- Purpose: turn the crank that swings a toy's legs, and slip without damage when a child holds them.
- Datum: the upper face of the crank's flange, 11 mm across.
- Six radial ridges stand on that face, out to 5.3 mm radius. They are 0.8 mm high, with 45° flanks and 0.3 mm flat tops. The acetal hub inside them is 4.25 mm at its foot.
- A 6 mm coil spring presses this gear down with about 2.3 N at 7 mm length. Its upper seat is at z = 8.8.
- Driver: acetal gear, 32 teeth, module 0.5, 20°, profile shift −0.3, teeth from z = 0 to 3, centres 20 mm. The crank turns at two thirds of its speed.
- Slip at about 12 mN m, either way.
- The case wall is 13.3 mm from the axis.
- 60,000 a year.

Two thirds of the driver's speed means 48 teeth, which also fits the 20 mm centres. The +0.3 profile shift answers the driver's −0.3. The tip circle is 25.3 mm, 0.6 mm clear of the case wall.

I mould it in PA6, since it both meshes with acetal and rubs on it.

The underside has six grooves that match the ridges, 0.04 mm deeper. Their 45° flanks let the ridges ride out in both directions, so the gear itself is half of the clutch. As it slips it climbs 0.8 mm. With teeth 3 mm wide, 2.2 mm stays in mesh.

The spring needs its seat at 8.8 − 7 = 1.8 mm, so the top is dished to a web of that thickness, 20 mm across. The rim under the teeth is 1.5 mm. Above the grooves nearly 1 mm of web remains. The 4.4 mm bore turns and lifts freely on the hub.

The model, in CadQuery:

```python
"""Crank gear. Its underside, which rests on the crank's flange (z = 0 in the brief), lies at z = 37 here."""

import math
import cadquery as cq

MODULE, SHIFT, THINNING = 0.5, 0.3, 0.06
Z_CRANK = 48
LEVEL_1 = 37
GEAR_W = 3
CRANK_HUB = 4.2
RATCHET_R, RATCHET_H, RATCHET_COUNT, CLUTCH_WEB = 5.5, 0.8, 6, 1.8


def polar(r, angle):
    return r * math.cos(math.radians(angle)), r * math.sin(math.radians(angle))


def involute(angle):
    return math.tan(angle) - angle


def half_tooth(teeth, shift, r, module=MODULE):
    """Half the angle, in degrees, that a 20 degree involute tooth takes at radius r."""
    pitch_r, pressure = module * teeth / 2, math.radians(20)
    thick = module * (math.pi / 2 + 2 * shift * math.tan(pressure)) - THINNING
    return math.degrees(thick / (2 * pitch_r) + involute(pressure) - involute(math.acos(min(1, pitch_r * math.cos(pressure) / r))))


def toothed(z, flank_points, root_r, teeth, first):
    """A gear's outline at height z. flank_points: radius and half angle at the foot, middle and tip of a flank."""
    (foot_r, foot), (mid_r, mid), (tip_r, tip) = flank_points
    outline = cq.Workplane("XY", origin=(0, 0, z)).moveTo(*polar(foot_r, first - foot))
    for a in (first + k * 360 / teeth for k in range(teeth)):
        b = a + 360 / teeth
        outline = (
            outline.threePointArc(polar(mid_r, a - mid), polar(tip_r, a - tip))
            .lineTo(*polar(tip_r, a + tip))
            .threePointArc(polar(mid_r, a + mid), polar(foot_r, a + foot))
            .threePointArc(polar(root_r, a + 180 / teeth), polar(foot_r, b - foot))
        )
    return outline.close()


def spur(teeth, shift, z0, z1, first=0):
    """Involute teeth with round roots; the first tooth points to that angle."""
    pitch_r = MODULE * teeth / 2
    tip_r, root_r = pitch_r + MODULE * (1 + shift), pitch_r - MODULE * (1.25 - shift)
    foot_r = max(root_r + 0.25 * MODULE, polar(pitch_r, 20)[0] - 0.2 * MODULE)
    radii = (foot_r, (foot_r + tip_r) / 2, tip_r)
    return toothed(z0, [(r, half_tooth(teeth, shift, r)) for r in radii], root_r, teeth, first).extrude(z1 - z0)


def ratchet(more=0):
    """The clutch's ridges: 45 degree flanks, which ride out of their grooves either way."""
    height, half_top = RATCHET_H + more, 0.15
    ridge = (
        cq.Workplane("YZ", origin=(1.5, 0, LEVEL_1))
        .polyline([(-half_top - height, 0), (half_top + height, 0), (half_top, height), (-half_top, height)])
        .close()
        .extrude(RATCHET_R - 1.7 + 4 * more)
    )
    return [ridge.rotate((0, 0, 0), (0, 0, 1), k * 360 / RATCHET_COUNT) for k in range(RATCHET_COUNT)]


gear = (
    spur(Z_CRANK, SHIFT, LEVEL_1, LEVEL_1 + GEAR_W, 180 / Z_CRANK)
    .faces(">Z")
    .workplane(origin=(0, 0, 0))
    .hole(20, GEAR_W - CLUTCH_WEB)
)
for ridge in ratchet(0.04):
    gear = gear.cut(ridge)
gear = gear.faces(">Z").workplane(origin=(0, 0, 0)).hole(CRANK_HUB + 0.2)

result = gear
```
